A spraying drone needs a removable cover over its hub electronics, 300 a year. It stands in sun, pesticide and rotor wash.

Heights are from the cover's lower rim; 90 degrees is the nose.
- The rim is twelve-sided, 171 mm from centre to flat outside, and presses on a foam seal.
- Six arms leave at 0, 60, 120 degrees and so on, through fairings 76 mm wide and 46 mm high, starting at the rim. Foam round each fairing needs a 2 mm gap.
- Inside, a plate reaches 164 mm from the centre at a height of 50 mm. An electronic unit rises to 75.5 mm, up to 64 mm from the centre.
- Six lugs are bonded inside the skirt and take the fixing screws.
- A camera and lamp unit sits outside on the nose face, with two M3 screws 50 mm apart at height 52 and a lead between them.
- A tail lamp's lead enters at height 23.

Sun points to ASA, and 300 a year to vacuum forming: a mould for injecting a shell this large would not pay. ASA bears watery spray, but solvents in some pesticide concentrates, such as xylene and ketones, attack it, so splashes of concentrate must be rinsed off at once. The sheet is drawn over a raised tool to a 2 mm wall.

The skirt leans in by 3 degrees so that the shell releases. At height 50 its inside is still 166.4 mm from the centre, 2.4 mm clear of the plate. The skirt ends at 77 mm, with a 6 mm radius, and slopes to a crown at 95 mm. A broad arched spine runs from nose to tail and rises to 124 mm. Its curvature stiffens the thin roof against rotor wash.

The six arm notches are routed after forming, 80 mm wide and 48 mm high, which gives the seals their 2 mm. Their upper corners have a 3 mm radius: a router cannot cut them square, and the thin shell would start to crack there. The fairings' own corners are rounded to 5 mm, so the gap there stays above 2 mm. Two 3.4 mm holes take the nose unit's screws, and a 6 mm hole at each end passes a lead.

The part in FreeCAD (millimetres):

```python
"""Canopy."""

import math
import FreeCAD as App
import Part
from FreeCAD import Vector

ARMS = 6
CLEAR = {3: 3.4, 4: 4.5, 6: 6.6}  # clearance holes
FOAM_GAP = 2
PLATE_GAP = 50
CANOPY_R = 171
CANOPY_WALL = 2
CANOPY_DRAFT = 3
CANOPY_CORNER = 12
SKIRT_H, CROWN_R, CROWN_H = 77, 90, 95  # heights from the canopy's rim
SPINE = ((-160, 50, 73, 46), (-135, 76, 94, 32), (-75, 92, 115, 11), (0, 97, 124, 0), (75, 92, 117, 10), (135, 76, 97, 34), (160, 50, 73, 50))  # y, half width, height, slope
SPINE_FOOT = 60
MOUTH_W = 76
MOUTH_H = PLATE_GAP - 2 * FOAM_GAP
NOTCH_W, NOTCH_H = MOUTH_W + 2 * FOAM_GAP, MOUTH_H + FOAM_GAP
NOTCH_CORNER = 3  # left by the router, and keeps the shell from cracking
NOSE_H, NOSE_SCREW_X, TAIL_H = 52, 25, 23


def about(width, middle=0):
    return middle - width / 2, middle + width / 2


def polar(r, angle):
    return r * math.cos(math.radians(angle)), r * math.sin(math.radians(angle))


def twelve_sides(apothem, z=0, corner=CANOPY_CORNER):
    arcs = []
    for k in range(12):
        centre = Vector(*polar((apothem - corner) / math.cos(math.radians(15)), 15 + 30 * k), z)
        arcs.append(Part.Arc(*[centre + Vector(*polar(corner, 30 * k + turn), 0) for turn in (0, 15, 30)]))
    edges = []
    for arc, following in zip(arcs, arcs[1:] + arcs[:1]):
        edges += [arc.toShape(), Part.LineSegment(arc.EndPoint, following.StartPoint).toShape()]
    return Part.Wire(edges)


def spline(points):
    curve = Part.BSplineCurve()
    curve.interpolate(Points=points, Parameters=[float(k) for k in range(len(points))])
    return curve.toShape()


def spine_section(y, half, top, slope, wall):
    """A full arch; the wall is measured square to the skin, which also falls by slope along y."""
    full, points = 0.68, []
    for turn in (0, 4, 14, 32, 60, 90):
        rise = math.sin(math.radians(turn)) ** full
        points.append(Vector(half * math.cos(math.radians(turn)) ** full * (1 - 0.1 * rise), y, SPINE_FOOT + (top - SPINE_FOOT) * rise))
    points += [Vector(-p.x, y, p.z) for p in points[-2::-1]]
    arch = spline(points)
    inward = [Vector(-1, 0, 0), *[arch.tangentAt(float(k)).cross(Vector(0, 1, 0)) for k in range(1, len(points) - 1)], Vector(1, 0, 0)]
    points = [p + way * (wall / math.cos(math.radians(slope))) for p, way in zip(points, inward)]
    return Part.Wire([spline(points), Part.LineSegment(points[-1], points[0]).toShape()])


def skirt_r(height):
    return CANOPY_R - height * math.tan(math.radians(CANOPY_DRAFT))


def canopy_body(wall=0, below=0):
    """The solid under the canopy's skin, or under a face that lies wall inside it."""
    shoulder = SKIRT_H - 0.8 * wall
    body = Part.makeLoft([twelve_sides(r - wall, z, CANOPY_CORNER - wall) for r, z in ((skirt_r(-below), -below), (skirt_r(shoulder), shoulder), (CROWN_R + 0.9 * wall, CROWN_H - wall))], True, True)
    body = body.makeFillet(6 - wall, [e for e in body.Edges if all(abs(v.Z - shoulder) < 0.01 for v in e.Vertexes)])
    spine = Part.makeLoft([spine_section(*row, wall) for row in SPINE], True, False, False, 8)
    return body.fuse(spine)


def skirt_plane(angle, height):
    """On the outside of the skirt's face that looks towards angle."""
    turn = App.Placement(Vector(0, 0, 0), App.Rotation(Vector(0, 0, 1), angle - 90))
    return turn * App.Placement(Vector(0, skirt_r(height), height), App.Rotation(Vector(1, 0, 0), CANOPY_DRAFT - 90))


CANOPY_HOLES = [(CLEAR[3], skirt_plane(90, NOSE_H) * App.Placement(Vector(x, 0, 0), App.Rotation())) for x in about(2 * NOSE_SCREW_X)] + [(6, skirt_plane(90, NOSE_H)), (6, skirt_plane(270, TAIL_H))]

notch = Part.makeBox(30, NOTCH_W, 2 * NOTCH_H, Vector(CANOPY_R - 15, -NOTCH_W / 2, -NOTCH_H))
notch = notch.makeFillet(NOTCH_CORNER, [e for e in notch.Edges if e.BoundBox.XLength > 1])
openings = [notch.rotated(Vector(0, 0, 0), Vector(0, 0, 1), k * 360 / ARMS) for k in range(ARMS)]
for d, place in CANOPY_HOLES:
    hole = Part.makeCylinder(d / 2, 4 * CANOPY_WALL, Vector(0, 0, -2 * CANOPY_WALL))
    openings.append(hole.transformed(place.toMatrix()))

canopy = canopy_body().cut(canopy_body(CANOPY_WALL, 1))
canopy = canopy.cut(openings)

result = canopy
Part.show(result)
```
